- Connects a robotic mower's plastic drive wheel to its gearmotor shaft.
- Datum: the shaft's shoulder, z 0, z outward; mm.
- Shaft: 12 at the shoulder, then 10 with two flats 8 apart up to z 11.5, then M8 thread.
- An M8 lock nut and a 24 mm washer close the stack at z 12.2.
- Wheel: glass-filled polypropylene, with a centre web 3 thick from z 3, a 16.4 bore in a sleeve 22 across that reaches to z 12.2, and four 5.2 holes on a 30 circle.
- Torque 4.5 N m peak, in both directions, many times a minute.
- The nut must stay tight for years although the wheel's plastic creeps.
- Wet grass and fertiliser. 80,000 a year.

Plastic under a nut creeps and the nut goes loose. So the hub is a steel column from the shoulder to the washer, 12.2 mm long, which keeps the nut's force out of the wheel. The wheel's sleeve ends at z 12.2 too. With a flange 3 mm thick, right up to the web, there would be no gap, and a sleeve moulded 0.1 mm too long would meet the washer before the steel does. So the flange is 2.7 mm thick. That leaves 12.2 - 2.7 = 9.5 mm between flange and washer for 9.2 mm of plastic. The wheel has 0.3 mm of end play and still stays on its pegs.

The boss is 16.1 mm across and fits the wheel's bore with a little play. The flange, 42 mm across, backs the wheel's web. Four pegs, 5 mm across and 3 mm high, carry the torque: 4,500 / 15 / 4 = 75 N each, or, with the wheel at the outer end of its play, 75 / (5 × 2.7) = 5.6 MPa on the polypropylene. The bore has two flats with 0.06 mm of play.

Flange, pegs, boss and bore all lie along one axis, which is exactly what a powder press can make. At 80,000 a year that costs far less than milling pegs and flats from bar. Zinc flake protects the porous steel from the wet.

The part in CadQuery (millimetres):

```python
"""Wheel hub. Steel from the shaft's shoulder to the washer, to carry the nut's load past the wheel's plastic."""

import cadquery as cq

WALL = 3
WHEEL_PLAY = 0.3    # the wheel's room between flange and washer, so that the nut never grips its plastic
FLANGE = WALL - WHEEL_PLAY
HUB_PEG_R = 15
HUB_LONG = 12
HUB_D, HUB_BOSS, HUB_PEG, WASHER_SEAT = 42, 16.1, (5, 3), HUB_LONG + 0.2
WHEEL_SHAFT = (10, 8)


def hub_bore(z0, z1):
    return two_flats(WHEEL_SHAFT[0] + 0.06, WHEEL_SHAFT[1] + 0.06, z0, z1)


def two_flats(d, across_flats, z0, z1):
    flats = cq.Workplane("XY", origin=(0, 0, z0)).rect(across_flats, 2 * d).extrude(z1 - z0)
    return cq.Workplane("XY", origin=(0, 0, z0)).circle(d / 2).extrude(z1 - z0).intersect(flats)


flange = cq.Workplane("XY").circle(HUB_D / 2).extrude(FLANGE)
boss = cq.Workplane("XY").circle(HUB_BOSS / 2).extrude(WASHER_SEAT)
pegs = (
    cq.Workplane("XY", origin=(0, 0, FLANGE))
    .polarArray(HUB_PEG_R, 0, 360, 4)
    .circle(HUB_PEG[0] / 2)
    .extrude(HUB_PEG[1])
)

result = flange.union(boss).union(pegs).cut(hub_bore(0, WASHER_SEAT))
```
